Design the lower end of a small upright pressure tank for thin cosmetic liquid. We build 30 a year.

The tank's shell is a welded cylinder of stainless sheet, 260 mm outside with a 1.52 mm wall. Its lower edge is 64 mm above the floor, and the tank stands on a separate ring fixed to the outside of this part. The relief valve opens at 2.5 bar.

A dip tube draws the liquid from the centre, so the last of it must run there by itself. The inside is cleaned with a brush through a 100 mm hole near the top of the shell, so no gap or ledge may trap product where the part meets the shell. Nothing passes through the bottom, and it mustn't touch the floor.

Pressure rules out a flat disc: in 1.52 mm sheet plain bending gives 0.75 × 0.25 × 130² / 1.52² = 1,370 MPa. So thin a disc bows and carries part of the load as tension, but it would still see about 600 MPa, three times the yield of 304. A dished end carries the same pressure mostly as tension, and drains to its centre as well.

It is spun from 304 sheet, which needs only a former and suits 30 a year. The crown has a 400 mm radius and the knuckle 30 mm. The crown sees 0.25 × 400 / (2 × 1.52) = 33 MPa. The usual knuckle factor holds only for a crown radius up to the tank's diameter, and 400 mm is beyond 260, so the knuckle is worked out as a ring. The crown's edge, at a radius of 108 mm, pulls inward at 50 N/mm and puts 50 × 0.963 × 108 = 5,200 N of hoop compression into it; the pressure on the knuckle itself takes back 900 N. Over 39 × 1.52 = 59 mm² that leaves 4,300 / 59 = 73 MPa, with local bending on top. 304 yields at about 205 MPa, so the ring as a whole gives way only near 2.5 × 205 / 73 = 7 bar. Spinning thins the sheet somewhat, and there is room for that.

Beyond the knuckle a straight rim of 8 mm continues the shell, with the same outside diameter and wall. The two are butt welded, so there is no lap inside to hold product, and the seam lies off the knuckle. The part is 52 mm deep, so its lowest point stays 12 mm above the floor.

The model, in build123d:

```python
"""Tank bottom. Butt welded, so that it leaves no crevice inside.

Drawn upside down: the edge that meets the shell lies on z = 0, and the tank's lowest point at z = 52.
"""

import math
from build123d import *

STOUT_T = 1.52
TANK_D = 260
TANK_HEAD_H, DISH_R, KNUCKLE = 52, 400, 30


def polar(radius, angle):
    return radius * math.cos(math.radians(angle)), radius * math.sin(math.radians(angle))


def dished_head():
    """Dish, knuckle and a short straight rim; it is open towards z = 0."""
    radius = TANK_D / 2
    lean = math.degrees(math.asin((radius - KNUCKLE) / (DISH_R - KNUCKLE)))
    rim = TANK_HEAD_H - DISH_R + polar(DISH_R - KNUCKLE, lean)[0]
    with BuildSketch(Plane.XZ) as half:
        with BuildLine():
            for t in (0, STOUT_T):
                CenterArc((0, TANK_HEAD_H - DISH_R), DISH_R - t, 90 - lean, lean)
                CenterArc((radius - KNUCKLE, rim), KNUCKLE - t, 0, 90 - lean)
                Line((radius - t, 0), (radius - t, rim))
            Line((0, TANK_HEAD_H), (0, TANK_HEAD_H - STOUT_T))
            Line((radius, 0), (radius - STOUT_T, 0))
        make_face()
    revolve(half.sketch, Axis.Z)


with BuildPart() as bottom:
    dished_head()

result = bottom.part
```
